A self-inflating buoy hangs under the tail of a fishing drone. This part ties the buoy's inflator to the belly.

Measure from the outer face of the belly, at the axis of the blind M3 thread that it has for this part.
- The inflator has a slot in its top, 7.7 mm wide across the aircraft and 2.6 mm fore and aft. The slot's middle lies 21.75 mm behind the thread.
- The inflator's top lies 5.5 mm below the belly, and its slot ends 15 mm below it.
- An M2.5 screw enters the inflator from the rear and crosses the slot 11 mm below the belly.
- In flight the buoy weighs 1.5 N. In the water, with the drone's load still attached, it can pull with 45 N straight away from the belly. The part may bend then but must not let go.
- Salt water; 2,000 a year.

The two fixings stand at right angles, so a bent strip does the job. It is 2.5 mm sheet, 7.5 mm wide, which fits the slot with 0.1 mm at each side. Alloy 5052 bends well and stands salt water.

The strip lies flat on the belly, runs back from its 3.4 mm hole, and turns down into the slot as a tongue that ends 14.5 mm below the belly, 0.5 mm short of the slot's floor. A tongue of the slot's full depth would touch the floor and leave nothing for the bend's error of some 0.2 mm, which can keep the M2.5 screw from lining up. The inner bend radius is 2.5 mm, equal to the sheet. The M2.5 thread in the tongue is tapped after bending, so that its height is true. A 6 mm tail in front of the screw braces the strip against the pull.

The weak section is at the hole, where 4.1 mm of width remains. There 45 N x 21.75 mm / 4.27 mm³ = 229 MPa, above the yield of about 190 MPa. The surface yields, but the full section holds 1.2 N m against 0.98, so it bends a little and keeps the buoy.

The part in CadQuery (millimetres):

```python
"""Buoy bracket. On its screw, Y toward the tail; its upper face lies on the belly."""

import cadquery as cq

BELLY_Z = 99.5
BUOY_SCREW = (16, -93.5)
BUOY_Y = -114
BUOY_PIN_Z = 88.5

TONGUE_W, TONGUE_TAIL, TONGUE_LOW, BUOY_SHEET, BUOY_BEND_R = 7.5, 6, BUOY_PIN_Z - 3.5, 2.5, 2.5  # the tongue ends 0.5 above the slot's floor
BUOY_REACH = BUOY_SCREW[1] - BUOY_Y

leg, tail, low = BUOY_REACH, -TONGUE_TAIL, TONGUE_LOW - BELLY_Z
bracket = (
    cq.Workplane("YZ")
    .polyline([(tail, 0), (tail, -BUOY_SHEET), (leg, -BUOY_SHEET), (leg, low), (leg + BUOY_SHEET, low), (leg + BUOY_SHEET, 0)])
    .close()
    .extrude(TONGUE_W / 2, both=True)
    .edges(cq.selectors.NearestToPointSelector((0, leg, -BUOY_SHEET)))
    .fillet(BUOY_BEND_R)
    .edges(cq.selectors.NearestToPointSelector((0, leg + BUOY_SHEET, 0)))
    .fillet(BUOY_BEND_R + BUOY_SHEET)
)
bracket = (
    bracket
    .copyWorkplane(cq.Workplane("XY"))
    .pushPoints([(0, 0)])
    .hole(3.4, BUOY_SHEET)
    .copyWorkplane(cq.Workplane("XZ", origin=(0, leg, BUOY_PIN_Z - BELLY_Z)))
    .pushPoints([(0, 0)])
    .hole(2.5, BUOY_SHEET + 1)
)

result = bracket
```
